- Stops a falling carriage in a mast if its lifting chain breaks.
- Datum: the inner face of the mast's 3 mm steel front sheet; heights from the deck under the mast.
- A sprung catch, 8 mm thick with a tip of 2.5 mm radius, travels with the carriage. Held back, its tip clears the sheet by 16.6 mm; released, it can swing to 7 mm from the sheet. The front edge of its arm then leans 14° back from the upright.
- The released tip travels from 12 to 1,388 mm high. Rubber buffers take over for the lowest 25 mm.
- The falling mass is 63 kg, and it may drop no more than 25 mm.
- Allow 8 kN down and 7 kN toward the sheet at landing (estimate, to be drop-tested).
- With a slack chain the carriage must still be able to go up.
- 300 a year.

The pitch is 18 mm: 76 teeth, from 30 to 1,380 mm above the deck, with roots 7 mm high and undersides sloped over the next 8 mm. Each tooth has a level top for the catch to land on and a sloped underside, so a released catch rides outward when the carriage is raised.

A pitch equal to the allowed drop would miss the 25 mm limit. The tip lifts at least 2 mm in the carriage between just missing one tooth and landing on the next, so the worst drop would be at least 27 mm, plus the fall while the catch swings in. At 18 mm, with the catch cut back as below, the tip lifts 4 mm, so the worst drop is 22 mm plus that fall, both from tooth to tooth (18 + 4 mm) and from the lowest tooth to the buffers (30 + 4 - 12 mm). That leaves 3 mm, or 25 ms of fall, for the catch to swing in, which the drop test must confirm.

The bar is 6 mm S355 plate. It stands 13 mm off the sheet at the tips and 7 mm at the roots, so the catch passes with 3.6 mm to spare when held back. Released, a catch with an uncut arm would not reach the root: the leaning arm would meet the tooth above with the tip still 4 mm short, its lowest point just off the tooth's edge. So the catch's designer is asked to cut its front edge back, by 4 mm at 15 mm up: with the tip in the root, the edge must run straight from the tip to 14 mm off the sheet at that height, and come no nearer above it. The teeth are drawn for a catch cut so, and the bar must not be used with an uncut one. A tooth is 11 mm high at its root: 8 kN over 11 x 6 mm is 121 MPa in shear. The 7 mm left behind the roots spreads the forward push along the thin sheet, which the drop test must confirm.

Laser cutting makes all the teeth in one pass with no tooling. The straight back edge is welded to the sheet.

The model, in CadQuery, doesn't show the catch or its cut-back edge:

```python
"""Ratchet bar, drawn flat: x runs away from the sheet, whose inner face is at 15; y runs up, with the deck at 236. The fall catch lands on the level top of a tooth, and rides up over the slopes."""

import cadquery as cq

MAST_FRONT = 15
RATCHET_T, RATCHET_ROOT, RATCHET_TIP, RATCHET_PITCH, RATCHET_TEETH, RATCHET_TOP = 6, 22, 28, 18, 76, 1616

tooth = ((RATCHET_TIP, 0), (RATCHET_ROOT, 0), (RATCHET_ROOT, 7), (RATCHET_TIP, RATCHET_PITCH - 3))
levels = [RATCHET_TOP - k * RATCHET_PITCH for k in reversed(range(RATCHET_TEETH))]
low, high = levels[0] - 10, levels[-1] + RATCHET_PITCH
profile = [
    (MAST_FRONT, low),
    (RATCHET_TIP, low),
    *((x, level + z) for level in levels for x, z in tooth),
    (RATCHET_TIP, high),
    (MAST_FRONT, high),
]
bar = cq.Workplane("XY").polyline(profile).close().extrude(RATCHET_T)

result = bar
```
